Five narrow conveyor lanes lie side by side on a fold-down door, at a pitch of 75 mm. This part is the body of one lane, and 250 are needed a year. The datum is the door's hinge axis with the door open. Sizes are given as distance behind it and below it.

- The door's sheet lies underneath, sloping down 13 degrees to the rear. It passes 7.2 below at a point 8.8 mm ahead of the axis.
- A 25 mm roller turns at 107.0 behind, 19.0 below.
- A 6 mm idler turns on a 3 mm rod at 22.4 behind, 9.5 below.
- A belt 66 wide and 0.8 thick runs round both.
- The main conveyor's surface is 5.5 below the axis and starts 31 ahead of it. A fixed sill stands between, from 16.5 ahead.

A full-width 25 kg parcel puts 49 N on each lane. Fingers must not be drawn in where the belt meets a fixed edge.

The lane needs a wedge to make up the door's 13 degrees, a deck inside the belt loop, and fixed plastic close to both rollers. Powder printing in PA12 makes this as one piece without supports or a mould, and belts slide well on nylon.

Two ribs, each 3.4 mm wide, stand on the sheet. They guide the belt in a 68 mm lane and carry the idler's rod in 3.2 mm holes. The whole is 74.8 mm wide, so five fit at the pitch.

Between the ribs lies a deck 2 mm thick and 71 mm long. With 49 N across the 68 mm span it sees about 9 MPa. It keeps the parcel's weight from pulling the belt down.

Ahead of the idler, a solid plate 26.5 mm long carries boxes toward the sill and the main conveyor. It lies 0.6 mm below that conveyor's belt, so boxes do not catch. The edges at idler and roller stay 1 mm from the belt, which closes the nips.

The model, in CadQuery:

```python
"""Bridge bed. One lane of the leaf's conveyor, as it lies when open: a dead plate, a deck inside the belt, and two ribs that guide the belt and
carry the idlers' rod. Its origin lies on the hinge."""

import math

import cadquery as cq

GLUE_GAP = 0.2
SHEET = 2
DOOR_Y = 2
ROLLER_D = 30
ROLLER_Z = 276
BELT_T = 1.5
BED_TOP = ROLLER_Z + ROLLER_D / 2
BELT_TOP = BED_TOP + BELT_T
HINGE = (13, 298)
LEAF_SWING = 103  # the lower leaf dips past level, which brings the belts on it level with the cargo belt
BRIDGE_D = 25
BRIDGE_AT = (5.5, 108.5)
IDLER_AT = (-4.2, 24)
IDLER_D = 6
IDLER_ROD = 3
LANE_PITCH = 75
LANE_W = 68
LANE_BELT_T = 0.8
LANE_DECK, LANE_TOE, LANE_SETBACK, DEAD_PLATE_DROP = 2, -7, 9.5, 0.6
NIP_GAP = 1  # wherever a belt runs in at a fixed edge


def slab(xs, ys, zs):
    size = [abs(b - a) for a, b in (xs, ys, zs)]
    return cq.Workplane("XY").box(*size).translate((sum(xs) / 2, sum(ys) / 2, sum(zs) / 2))


def rod(d, point):
    """A rod along X, reaching past both sides of the lane."""
    return cq.Workplane("YZ").moveTo(*point).circle(d / 2).extrude(LANE_PITCH, both=True)


LOWER_SKIN = DOOR_Y - HINGE[0]


def opened(point):
    """Where a place on the lower leaf lies, from the hinge, when the leaf is open."""
    x, y = point
    c, s = math.cos(math.radians(LEAF_SWING)), math.sin(math.radians(LEAF_SWING))
    return (x * c - y * s, x * s + y * c)


roller, idler, skin = opened(BRIDGE_AT), opened(IDLER_AT), LOWER_SKIN + SHEET
toe, top = opened((skin, LANE_TOE)), BELT_TOP - DEAD_PLATE_DROP - HINGE[1]
lane, tip, deck = (-LANE_W / 2, LANE_W / 2), roller[0] + LANE_SETBACK, top - LANE_BELT_T

bed = (
    cq.Workplane("YZ")
    .polyline([toe, (toe[0], top), (tip, top), roller, opened((skin, BRIDGE_AT[1] - LANE_SETBACK))])
    .close()
    .extrude((LANE_PITCH - GLUE_GAP) / 2, both=True)
    .cut(slab(lane, (roller[0], idler[0] + IDLER_D / 2 + LANE_BELT_T + NIP_GAP), (roller[1] - BRIDGE_D, 0)))
    .union(slab(lane, (tip, idler[0] - IDLER_D / 2 - NIP_GAP), (deck - LANE_DECK, deck)))
    .cut(rod(BRIDGE_D + 2 * (LANE_BELT_T + NIP_GAP), roller))
    .cut(rod(IDLER_ROD + GLUE_GAP, idler))
)

result = bed
```
